- Takes the slow turn of two cycloid discs to a reducer's output, through a hardened sleeve that rolls on it.
- Lengths are from the output face. Front plate: 14.000 mm hole, 0 to 30. Sleeve: 14.000 mm bore, in the gap from 30 to 54. Rear plate: 12.000 mm hole, 54 to 70, with a 0.4 mm chamfer at its front mouth.
- The front plate must slide off for service while the pin stays in the rear one.
- Side load 2.52 kN, 7.56 kN briefly, centred 5.55 mm from either plate.
- Backlash counts: the sleeve may have only 0.004 mm of play on the pin.
- Runs in grease. 2,400 a year.

The pin has to stay in one plate and leave the other, so it is stepped. Its foot is 12.01 mm, pressed 0.01 mm tight up to a shoulder that sets its depth. The rest is 13.996 mm, which gives the sleeve its play and lets the front plate slide.

Taken as a beam on both plates, the bending moment is at most 2,520 × 5.55 × 18.45 / 24 = 10.8 Nm. Even if all of it reached the foot, the weakest section, that would be 63 MPa, and 190 MPa at the brief load.

The sleeve rolls on it, so the pin is 100Cr6, hardened through. It is turned from bar and ground on both diameters, the shoulder and the ends. Sorting the sleeves by size holds the play without a tighter grinding limit. At 70 mm long, it ends flush with both plates.

The part in CadQuery (millimetres):

```python
"""Torque pin."""

import cadquery as cq

EDGE = 0.5
SMALL_EDGE = 0.3
SEAT = 0.01  # m5 on the foot
SIDE_PLAY = 0.05
SLEEVE_BORE_PLAY = 0.004
DISC_T, SPACER_T = 11, 1.8
RING_W = 2 * DISC_T + SPACER_T + 4 * SIDE_PLAY
PLATE_T, REAR_PLATE_T = 30, 16
TORQUE_PIN_D = 14
TORQUE_PIN_L = PLATE_T + RING_W + REAR_PLATE_T
PIN_FOOT_D = 12  # pressed into the rear plate up to its shoulder; the output plate slides onto the pins
REAR_PLATE_AT = PLATE_T + RING_W

PIN_R = (TORQUE_PIN_D - SLEEVE_BORE_PLAY) / 2
FOOT_R = (PIN_FOOT_D + SEAT) / 2

TORQUE_PIN_SECTION = [
    (0, 0),
    (PIN_R - SMALL_EDGE, 0),
    (PIN_R, SMALL_EDGE),
    (PIN_R, REAR_PLATE_AT),
    (FOOT_R + SMALL_EDGE, REAR_PLATE_AT),
    (FOOT_R, REAR_PLATE_AT + SMALL_EDGE),
    (FOOT_R, TORQUE_PIN_L - EDGE),
    (FOOT_R - EDGE, TORQUE_PIN_L),
    (0, TORQUE_PIN_L),
]

result = (
    cq.Workplane("XZ")
    .polyline(TORQUE_PIN_SECTION)
    .close()
    .revolve(360, (0, 0), (0, 1))
)
```
